On the left side of the camera gimbal, leads and screw heads lie open on the link that holds the pitch motor. They need a cover that looks finished.

Sizes from the point where the pitch axis crosses the aircraft's middle plane, mm: x outward, y aft, z up. The link's outer face is at x 19.6. It is a disc 19 across with a tail 9 high that runs back to y 14. On it lie:

- two screw heads, 3.2 wide and 1.3 high, at z ±4.5;
- leads up to 1 thick, from the centre back to y 12;
- a boss, 3.2 across and 1.1 high, at y 5.2, z -2.9, for a 1 x 3 thread-forming screw with a 1.9 head;
- two pegs, 1.4 across and 1.0 high, 7.5 from the axis at 60° and 240° (from y toward z), meant to stop the cover from turning.

A folded rotor lies beyond x 23.5. The cover moves with the gimbal, so keep it light.

Nothing loads this cover but fingers, so it is a thin ABS shell, moulded with its outer face in the cavity.

The outline repeats the link's disc and tail, and the two read as one body. The cap stands 3 mm high with a bevelled edge, and a flat round 0.4 mm higher in the middle ends at x 23.0, short of the folded rotor. Inside it is 2 mm deep under the disc, enough for the 1.3 mm screw heads and the leads, and 1.8 mm in the tail.

One screw holds it. A 4.2 mm boss comes down on the link's own boss, with a 1.2 mm hole and a well that sinks the head. The screw's land is 0.9 mm thick, so 2.1 mm of thread is left for the link. A plain round boss would stand only 0.15 mm off the cap's side wall, and the mould would need a knife edge of steel between them. So a bridge 4 mm wide fills that gap, from the boss's foot up to the roof.

One screw alone would let the cap swing. Its bore is 16.6 mm, and the two pegs stand inside that with 0.1 mm of play.

The part in build123d (millimetres):

```python
"""Link cap."""

import math
from build123d import *

WALL = 1.2
DRAFT = 0.6
TINY_CLEAR = 1.2
TINY_SINK = 2.2
TINY_LAND = 0.9
BARREL_D = 19.0
BARREL_X = (-19.0, -11.3, 11.2)  # end cap, its seam, the barrel's end at the pitch motor
GIMBAL_MOTOR_H = 9.0
FLANGE = 1.4
PITCH_FACE = BARREL_X[2] - 2  # the pitch motor's rotor stands in the barrel's end
LINK_X = PITCH_FACE + GIMBAL_MOTOR_H + FLANGE  # the link's outer face
LINK_CAP_T, LINK_HALF = 3.0, 4.5
CAP_SCREW, CAP_BOSS = [(5.2, -2.9)], 1.1
CAP_BORE = BARREL_D - 2 * WALL
ROLL_FACE = 14.0  # roll motor's rotor, behind the pitch axis


def tan(degrees):
    return math.tan(math.radians(degrees))


def rect(x0, x1, y0, y1, radius=0):
    return [(x0, y0, radius), (x1, y0, radius), (x1, y1, radius), (x0, y1, radius)]


def outline(corners, z=0, grow=0):
    """The closed outline through corners (x, y, radius) at height z, moved outward by grow."""
    points = [Vector(c[0], c[1], z) for c in corners]
    turn = math.copysign(1, sum(a.cross(b).Z for a, b in zip(points, points[1:] + points[:1])))
    arcs = []
    for k, corner in enumerate(corners):
        come, go = (points[k] - points[k - 1]).normalized(), (points[(k + 1) % len(points)] - points[k]).normalized()
        tip = points[k] + Vector(come.Y + go.Y, -come.X - go.X) * (turn * grow / (1 + come.dot(go)))
        if len(corner) < 3 or not corner[2]:
            arcs.append([tip])
            continue
        radius = max(corner[2] + grow * math.copysign(1, turn * come.cross(go).Z), 0.2)
        half = math.acos(come.dot(go)) / 2
        reach = radius * math.tan(half)
        arcs.append([tip - come * reach, tip + (go - come).normalized() * (radius / math.cos(half) - radius), tip + go * reach])
    edges = []
    for arc, following in zip(arcs, arcs[1:] + arcs[:1]):
        edges += [Edge.make_three_point_arc(*arc)] if len(arc) > 1 else []
        edges.append(Edge.make_line(arc[-1], following[0]))
    return Wire(edges)


def stack(corners, levels):
    """A solid of one outline through levels (z, grow): a drafted or bevelled extrusion."""
    return Solid.make_loft([outline(corners, z, grow) for z, grow in sorted(levels)], ruled=True)


def prism(corners, z0, z1, draft=DRAFT, grow=0):
    """The outline at z0, extruded to z1; it narrows on the way by draft."""
    if not draft:
        return Solid.extrude(Face(outline(corners, z0, grow)), (0, 0, z1 - z0))
    return stack(corners, [(z0, grow), (z1, grow - abs(z1 - z0) * tan(draft))])


def peg(x, y, d, z0, z1, draft=DRAFT):
    """A round of diameter d at z0, extruded to z1; it narrows on the way by draft."""
    base = Plane((x, y, z0), x_dir=(1, 0, 0), z_dir=(0, 0, z1 - z0))
    high = abs(z1 - z0)
    return Solid.make_cone(d / 2, d / 2 - high * tan(draft), high, base) if draft else Solid.make_cylinder(d / 2, high, base)


def turned(profile):
    """A half section (radius, z), revolved about z."""
    return Solid.revolve(Plane.XZ * Face(outline(profile)), 360, Axis.Z)


def pocket(corners, z0, z1, draft=DRAFT, grow=0, on=Plane.XY):
    add(on * prism(corners, z0, z1, draft, grow), mode=Mode.SUBTRACT)


def bosses(places, d, z0, z1, draft=DRAFT, on=Plane.XY):
    add([on * peg(x, y, d, z0, z1, draft) for x, y in places])


def holes(places, d, z0, z1, draft=0, on=Plane.XY):
    add([on * peg(x, y, d, z0, z1, draft) for x, y in places], mode=Mode.SUBTRACT)


ALONG_X = Plane.YZ  # outlines in (y, z), heights along +x


def link_outline(inset=0):
    """The link's tail as seen from the left: a rectangle that runs back from the pitch axis."""
    return rect(0, ROLL_FACE - inset, inset - LINK_HALF, LINK_HALF - inset, 0)


top, r = LINK_X + LINK_CAP_T, BARREL_D / 2
with BuildPart() as cap:
    add(ALONG_X * turned([(0, LINK_X), (r, LINK_X), (r - 0.2, top - 1.2), (r - 1.4, top), (4.4, top), (4, top + 0.4), (0, top + 0.4)]))
    add(ALONG_X * stack(link_outline(), [(LINK_X, 0), (top - 1, -0.1), (top - 0.2, -0.9)]))
    add(ALONG_X * turned([(0, LINK_X), (CAP_BORE / 2, LINK_X), (r - 1.3, top - 1.7), (r - 2, top - 1), (0, top - 1)]), mode=Mode.SUBTRACT)
    pocket(link_outline(1.4), LINK_X, top - 1.2, on=ALONG_X)
    bosses(CAP_SCREW, 4.2, LINK_X + CAP_BOSS, top - 0.5, 0, on=ALONG_X)
    for y, z in CAP_SCREW:  # a bridge to the side wall fills a slit too thin for the mould's steel
        outward = ALONG_X.location * Rot(0, 0, math.degrees(math.atan2(z, y)))
        add(outward * prism(rect(math.hypot(y, z), CAP_BORE / 2 + 0.1, -2, 2), LINK_X + CAP_BOSS, top - 0.8, 0))
    holes(CAP_SCREW, TINY_CLEAR, LINK_X, top, on=ALONG_X)
    holes(CAP_SCREW, TINY_SINK, LINK_X + CAP_BOSS + TINY_LAND, top + 1, on=ALONG_X)

result = cap.part
```
